Turned by hand, this hasp holds down the cover of an indoor switch box and takes a padlock with a 4.76 to 6.35 mm shackle. It lies on the end wall's outer face and turns on a 10 mm spigot, 13 left of centre and 38.5 below the wall's top edge, where a 20 mm washer under disc springs leaves exactly 2.5 mm for its thickness. The cover is 1.5 mm sheet resting on that edge, with a slot from 8 left to 21 right of centre through which the hasp must rise, hook on and swing free; a handle bracket turning below reaches up to 52 under the edge, people may pull the cover with 150 N, and 2,000 a year are wanted.

The spring stack sets the thickness at 2.5 mm, and everything else fits in one flat outline, so the hasp is laser-cut S235 without a bend, then zinc plated.

A notch in the left edge takes the cover's sheet with 0.8 mm to spare above it, and the hook laps the sheet by about 4 mm. The hook lies slightly to the right of the pivot. A pull on the cover therefore turns the hasp further on, against the slot's end. Swung 11 degrees the other way, it clears the sheet.

The padlock slot is 7 x 14, wide enough for the 6.35 shackle, and starts 1 mm above the cover. A shackle through it lies across the cover, which cannot rise past it.

The weakest place is the 5.3 mm of metal between notch and padlock slot: 150 x 4.6 / (2.5 x 5.3² / 6) = 59 MPa. A 20 mm round boss at the pivot gives the washer a full seat and stays clear of the bracket.

CAD program (FreeCAD, mm):

```python
"""Hasp. Turned by hand until its hook lies over the cover; the slot takes a padlock."""

import math

import FreeCAD as App
import Part
from FreeCAD import Vector

SHEET = 1.5
STRAP = 2.5
BOX_H = 138
WALL_H = BOX_H - SHEET
HASP_W, HASP_R, HASP_TOP = 26, 8, 160
HASP_SLOT = (14, 7)
HASP_AT = (-HASP_W / 2, 98)
HASP_BOSS_D = 20
HASP_HOOK = 5
HASP_GAP = 0.8
SPIGOT_D = 10
RUNNING = 0.3


def between(x0, x1, y0, y1):
    """A rectangle by its limits, as thick as the strap."""
    return Part.makeBox(x1 - x0, y1 - y0, STRAP, Vector(x0, y0, 0))


def prism(edges):
    """A closed outline, given as edges in order, as thick as the strap."""
    return Part.Face(Part.Wire(edges)).extrude(Vector(0, 0, STRAP))


hasp = between(-HASP_W / 2, HASP_W / 2, HASP_AT[1] - WALL_H, 0)

# tapered nose
tip = Part.Arc(
    Part.Circle(Vector(0, HASP_TOP - HASP_R - WALL_H, 0), Vector(0, 0, 1), HASP_R),
    math.radians(18),
    math.radians(18 + 144),
)
sides = Part.makePolygon(
    [tip.EndPoint, Vector(-HASP_W / 2, 0, 0), Vector(HASP_W / 2, 0, 0), tip.StartPoint]
)
hasp = hasp.fuse(prism([tip.toShape()] + sides.Edges))

slot_r = HASP_SLOT[1] / 2
slot_y0 = SHEET + 1 + slot_r
slot_y1 = SHEET + 1 + HASP_SLOT[0] - slot_r
p1 = Vector(slot_r, slot_y0, 0)
p2 = Vector(slot_r, slot_y1, 0)
p3 = Vector(-slot_r, slot_y1, 0)
p4 = Vector(-slot_r, slot_y0, 0)
slot = prism([
    Part.LineSegment(p1, p2).toShape(),
    Part.Arc(p2, Vector(0, slot_y1 + slot_r, 0), p3).toShape(),
    Part.LineSegment(p3, p4).toShape(),
    Part.Arc(p4, Vector(0, slot_y0 - slot_r, 0), p1).toShape(),
])
hasp = hasp.cut(slot)
hasp = hasp.cut(between(-HASP_W, HASP_AT[0] + HASP_HOOK, -HASP_HOOK, SHEET + HASP_GAP))

pivot = Vector(HASP_AT[0], HASP_AT[1] - WALL_H, 0)
hasp = hasp.fuse(Part.makeCylinder(HASP_BOSS_D / 2, STRAP, pivot))
hasp = hasp.cut(Part.makeCylinder((SPIGOT_D + RUNNING) / 2, STRAP, pivot))

result = hasp.removeSplitter()
Part.show(result)
```
